- This part is the fixed inner length of a drone's folding arm. It carries the motor's lift into the body, and leads and a hose run through it.
- Datum: its inboard end, on its axis.
- Two body clamps, 8 mm thick with 35.1 mm bores, centred at 4 and 55 mm. A 3 mm pin comes down through the top of the second.
- A rubber hose duct with a 16.4 mm neck enters from below at 30 mm.
- The hinge's socket, 35.3 mm in bore, covers 179 to 232 mm and stops the tube there. It has a 4.1 mm hole in each side at 190 mm.
- A plug of 21 × 10.4 mm must pass through.
- Load: 150 N upward at 552 mm.
- Wet with farm chemicals.
- Needed: 1,600 a year.

Bending settles the wall. The lift acts 497 mm beyond the second clamp and makes 75 N m there, just where the pin's hole weakens the top of the tube. With a 1.2 mm wall the net section sees just under 80 MPa. The hole's edge may reach three times that, about 235 MPa, still below the 275 at which 6061-T6 yields. A 0.8 mm wall would pass yield at that edge.

The clamps and the socket set the 35 mm outside. That leaves a 32.6 mm bore, and the plug, 23.4 mm across its corners, passes easily.

Stock tube is sawn to 232 mm and drilled in a jig. The duct's hole is 16 mm, so the rubber neck is squeezed by 0.4 mm. It is large, but it lies between the clamps, where the moment has fallen to about half. The hinge's two 4.1 mm holes are in the sides, close to the neutral axis for lift. Anodising protects the tube from the spray.

CAD program (build123d, mm):

```python
"""Inner tube."""

from build123d import *

CLAMP_RADII = (102, 153)
CLAMP_PIN = (3, 10)
DUCT_R = 128
DUCT_HOLE = 16
INNER_D, INNER_WALL, INNER_START = 35, 1.2, 98
HINGE_R = 339
TUBE_STOP = -9
ROOT_RIVET_X = -51
ARM_RIVET = 4
X, Y, Z = Vector(1, 0, 0), Vector(0, 1, 0), Vector(0, 0, 1)
CUT = Mode.SUBTRACT


def boss(d, start, way, length, taper=0, mode=Mode.ADD):
    """A round boss from a point along a direction."""
    with BuildSketch(Plane(start, z_dir=way)) as sketch:
        Circle(d / 2)
    extrude(sketch.sketch, amount=length, taper=taper, mode=mode)


def bore(d, start, way, depth, taper=0):
    boss(d, start, way, depth, taper, CUT)


def cross_hole(d, centre, way, reach=40):
    bore(d, Vector(centre) - way * reach, way, 2 * reach)


def tube(d, wall, length, way=Z):
    boss(d, (0, 0, 0), way, length)
    bore(d - 2 * wall, (0, 0, 0), way, length)


INNER_L = HINGE_R + TUBE_STOP - INNER_START
INNER_HOSE_X, INNER_PIN_X, INNER_RIVET_X = DUCT_R - INNER_START, CLAMP_RADII[1] - INNER_START, HINGE_R + ROOT_RIVET_X - INNER_START
RIVET_PLAY = 0.1

with BuildPart() as part:
    tube(INNER_D, INNER_WALL, INNER_L, X)
    bore(DUCT_HOLE, (INNER_HOSE_X, 0, 0), -Z, INNER_D)
    cross_hole(ARM_RIVET + RIVET_PLAY, (INNER_RIVET_X, 0, 0), Y)
    bore(CLAMP_PIN[0] + 0.1, (INNER_PIN_X, 0, 0), Z, INNER_D)

result = part.part
```
